- Purpose: under the nose of a robot vacuum cleaner, it keeps a free-turning roller from falling out of its bearings, which are open below.
- Datum: x from the robot's middle, y forward from the roller's axis, z up from the flat chassis floor that the cover lies against.
- Roller: 20 mm across, 54 mm long, axis at z 6.5. It must touch a door sill before the cover does.
- Its pin: 3 mm across, 66 mm long, in slots about 3.2 mm wide from x 28 to 33.4 on each side.
- Screw holes in the chassis: x ±40, y −13.5, for countersunk 2.9 mm screws.
- A floor sensor looks down through a window of 13 × 5 mm at y −20.5.
- The floor's round edge has a radius of 149.5 mm about y −141.5.
- Load: sills push the roller up into the chassis; downward there is only its weight and a snag.
- 100,000 a year.

Sills press the pin into the chassis, so this cover only has to stop it from dropping. A flat ABS plate of 2.4 mm is enough. It hangs 2.4 mm below the floor while the roller hangs 3.5 mm, so the roller meets a sill first.

The plate is 92 mm wide, and its front corners follow the floor's round edge. A slot 56.4 mm wide, open at the front, leaves 1.2 mm beside each end of the roller. Two prongs stand in the pin's slots, 4 mm long and 2.6 mm wide. They rise 5 mm, exactly to the pin's underside at 6.5 − 1.5.

The sensor gets a window of 16 × 7 mm, larger than its own opening, so the plate's edge stays out of its view. The screw holes are countersunk so that no head catches on a sill. Everything draws straight up and down, so the mould needs no slides.

The part in build123d (millimetres):

```python
"""Nose cover. Its prongs keep the front roller's pin in its slots.

The origin lies on the ground under the robot's middle; the brief's datum is at y 141.5, z 8 here."""

import math
from build123d import *

WALL = 2.4
DRAFT = 1
CLEAR = 3.3
SINK = 5.7  # countersink for ISO 7050 ST2.9
FAR = 200  # beyond the robot
FLOOR_Z = 8
PAN_R = 149.5
ROLLER_Y = 141.5
ROLLER_Z = 14.5
ROLLER_L = 54
NOSE_SCREWS = [(-40, 128), (40, 128)]
CLIFF = (16, 7, 12)
NOSE_CLIFF_Y = 121


def tan(degrees):
    return math.tan(math.radians(degrees))


def drafted(sketch, z0, z1, draft=DRAFT):
    """A sketch drawn from z0 to z1, narrowing on the way."""
    body = Solid.extrude(Pos(0, 0, z0) * sketch.face(), (0, 0, z1 - z0))
    return body.draft(body.faces().sort_by(Axis.Z)[1:-1], Plane((0, 0, z0), z_dir=(0, 0, z1 - z0)), draft) if draft else body


def prism(points, z0, z1, r=0, draft=DRAFT):
    with BuildSketch() as plan:
        Polygon(*points, align=None)
        if r:
            fillet(plan.vertices(), r)
    return drafted(plan.sketch, z0, z1, draft)


def pad(x0, x1, y0, y1, z0, z1, r=0, draft=DRAFT):
    return prism([(x0, y0), (x1, y0), (x1, y1), (x0, y1)], z0, z1, r, draft)


def block(x0, x1, y0, y1, z0, z1, r=0):
    return pad(x0, x1, y0, y1, z0, z1, r, 0)


def centred(x, y, size, z0, z1, r=0, draft=0):
    return pad(x - size[0] / 2, x + size[0] / 2, y - size[1] / 2, y + size[1] / 2, z0, z1, r, draft)


def post(x, y, d, z0, z1, draft=DRAFT):
    """A round boss or core, d across at z0."""
    base, high = Plane((x, y, z0), z_dir=(0, 0, z1 - z0)), abs(z1 - z0)
    return Solid.make_cone(d / 2, d / 2 - high * tan(draft), high, base) if draft else Solid.make_cylinder(d / 2, high, base)


def bore(x, y, d, z0, z1):
    return post(x, y, d, z0, z1, 0)


def turned(points):
    """A revolve about z of (radius, z) corners."""
    with BuildPart() as body:
        with BuildSketch(Plane.XZ):
            Polygon(*points, align=None)
        revolve(axis=Axis.Z)
    return body.part


def seat(x, y, d, mouth, floor, lead=0.3, draft=0):
    """A bore with a lead-in at its mouth."""
    way = math.copysign(1, floor - mouth)
    return Pos(x, y) * turned([(0, mouth), (d / 2 + lead, mouth), (d / 2, mouth + way * lead), (d / 2 - abs(floor - mouth) * tan(draft), floor), (0, floor)])


def countersink(x, y, z, depth):
    return seat(x, y, CLEAR, z, z + depth, (SINK - CLEAR) / 2)


def both(solids):
    """These and their mirror images on the left."""
    return [*solids, *(s.mirror(Plane.YZ) for s in solids)]


CUT = Mode.SUBTRACT

half = ROLLER_L / 2
with BuildPart() as cover:
    add(block(-46, 46, 112, ROLLER_Y + 3, FLOOR_Z - WALL, FLOOR_Z, 4) & bore(0, 0, 2 * PAN_R, 0, 9))
    add([block(-half - 1.2, half + 1.2, ROLLER_Y - 11, FAR, 0, 9, 1), centred(0, NOSE_CLIFF_Y, CLIFF, 0, 9, 1)], mode=CUT)
    add(both([pad(half + 1.6, half + 5.6, ROLLER_Y - 1.3, ROLLER_Y + 1.3, FLOOR_Z - 1, ROLLER_Z - 1.5)]))
    add([countersink(x, y, FLOOR_Z - WALL, WALL) for x, y in NOSE_SCREWS], mode=CUT)

result = cover.part
```
